A robot's elbow has a hollow reducer full of oil, with a bundle of cables, up to 21.5 mm thick, through its middle. Your part keeps the two apart.

Positions count from the reducer's seating face, positive toward its output. The aluminium housing offers a 45.00 mm bore from −72 to −57, with a 40 mm hole behind it. A sleeve of 48 mm bore spins round the part at about 1,070 rpm from −38 to +4, and the output's bore beyond is 47 mm. A lip seal for a 45 mm shaft sits in the output from +22 to +30 and turns round the part at up to 29 rpm. The output's face is at +33, and nothing may stand past it.

The reducer is pushed on over your part, seal included. The housing may warm by 50 K. The cables twist inside by 128° each way. Plan for 1,500 tubes a year.

The seal fixes the outside at 45 mm and the cables want the inside wide, so this is a plain tube with a 38 mm bore and a 3.5 mm wall. It leaves 1.5 mm to the spinning sleeve.

C45 is turned and then ground outside, for the press fit and for the seal's lip. That alone leaves the steel at about 200 HB, well short of the 45 HRC that a lip seal's track should have: the lip would wear a groove and let oil through to the cables. So the outside is induction hardened from +20 to +28, to at least 45 HRC, before it is ground. The hard layer is about 1 mm deep after grinding, which leaves the rest of the 3.5 mm wall tough. The first 17 mm are 45.07 mm across, and 15 mm of them are pressed into the housing. Aluminium grows away from steel by 45 × 11·10⁻⁶ × 50 = 0.025 mm, so about 0.045 mm of grip remains when warm.

The tube is 104 mm long and ends at +32, just inside the output's face. Its last 4 mm taper from 45 to 41 mm, because the seal arrives blind with the reducer and a square end could fold its lip. The edges of the bore are broken by 0.5 mm where the cables pass.

The part in CadQuery (millimetres):

```python
"""Elbow tube."""

import cadquery as cq

BREAK = 0.5
height, tube, tube_bore = 33, 45, 38
GEAR_ROOF = 57
TUBE_SEAT = 72
TUBE_CONE = (4, 4)

slimmer, long = TUBE_CONE
end = height - 1
seat_end = 2 - GEAR_ROOF
r_seat, r_tube, r_bore = (tube + 0.07) / 2, tube / 2, tube_bore / 2

# The seal's track, from +20 to +28 outside, is induction hardened to at least 45 HRC, about 1 mm deep, and then ground
result = (
    cq.Workplane("XZ")
    .polyline([
        # outside, square edges broken
        (r_seat - BREAK, -TUBE_SEAT),
        (r_seat, -TUBE_SEAT + BREAK),
        (r_seat, seat_end - (r_seat - r_tube)),
        (r_tube, seat_end),
        (r_tube, end - long),
        (r_tube - slimmer / 2, end),
        # inside
        (r_bore + BREAK, end),
        (r_bore, end - BREAK),
        (r_bore, -TUBE_SEAT + BREAK),
        (r_bore + BREAK, -TUBE_SEAT),
    ])
    .close()
    .revolve(360, (0, 0), (0, 1))
)
```
